- Carries a turning globe in a marble run and is driven from above by a pinion on a horizontal shaft.
- Heights are from the table, radii from the wheel's upright axis.
- Bearing: a fixed 9.6 mm journal, between a pedestal top at 24 mm and a 12.6 mm cap at 28.5 mm.
- Pinion: 11 teeth, module 1.7, 4 mm thick, teeth 2.5 mm thick at the pitch circle, tip radius 11.05 mm. Its axis is at height 37.05 mm and its middle at radius 59.5 mm.
- The globe's six lower ribs stand on the wheel at radius 9 mm, 60° apart, with tabs 4 × 4 mm and 4 mm long.
- Fixed uprights begin at radius 66 mm.
- The pinion turns at 36 rpm; the globe should turn at 5 to 6. A stalled motor pushes with 27 N at the pinion's pitch circle.
- The shop cuts sheet wood, with no closed hole narrower than 2.8 mm. 4,000 a year.

Real crown teeth would have to stand up from the sheet, so the teeth here are the webs between windows. The wheel is one laser-cut disc of 4 mm birch plywood, 129 mm across, which stays 1.5 mm inside the uprights.

At radius 59.5 mm the pinion's 5.34 mm pitch goes round 70 times, which gives 35.6 × 11/70 = 5.6 rpm. Each window is 3.1 mm wide: above the laser's limit, and 0.6 mm wider than the tooth. It is 5.6 mm long for the 4 mm pinion. The tooth dips 2 mm into the plate.

The webs narrow to 2 mm at their inner ends. With 27 N at mid-length and both ends fixed, 27 × 5.6/8 = 19 N mm, or about 7 MPa.

The 10 mm bore has 0.4 mm of play on the journal, and the plate 0.5 mm under the cap. Six hexagonal windows lighten the wheel and leave 8 mm spokes in line with the ribs.

The model, in FreeCAD:

```python
"""Crown wheel. The origin is on its axis at mid-thickness, 26 mm above the table."""

import math

import FreeCAD as App
import Part
from FreeCAD import Vector

T = 4
TIGHT = 0.08
SMALL_BORE = 10
RIM_MODULE = 1.7
CROWN_Z = 70
RIBS = 6
NODE_R = 9
CROWN_R = RIM_MODULE * CROWN_Z / 2

ORIGIN = Vector(0, 0, 0)
AXIS = Vector(0, 0, 1)
BASE = Vector(0, 0, -T / 2)


def slots(radius, count, length, width):
    """Ring of rectangular cutters, their length along the radius."""
    slot = Part.makeBox(length, width, T, Vector(radius - length / 2, -width / 2, -T / 2))
    return [slot.rotated(ORIGIN, AXIS, 360 * i / count) for i in range(count)]


def hexagon(centre, radius):
    """Hexagonal cutter with a corner on +x."""
    points = [
        centre + Vector(radius * math.cos(math.radians(a)), radius * math.sin(math.radians(a)), 0)
        for a in range(0, 360, 60)
    ]
    return Part.Face(Part.makePolygon(points + points[:1])).extrude(Vector(0, 0, T))


cutters = [Part.makeCylinder(SMALL_BORE / 2, T, BASE)]
cutters += slots(NODE_R, RIBS, T - TIGHT, T)
cutters += slots(CROWN_R, CROWN_Z, 5.6, 3.1)
for i in range(RIBS):
    angle = math.radians(30 + 360 * i / RIBS)
    cutters.append(hexagon(BASE + Vector(36 * math.cos(angle), 36 * math.sin(angle), 0), 16))

crown = Part.makeCylinder(CROWN_R + 5, T, BASE).cut(cutters)

result = crown
Part.show(result)
```
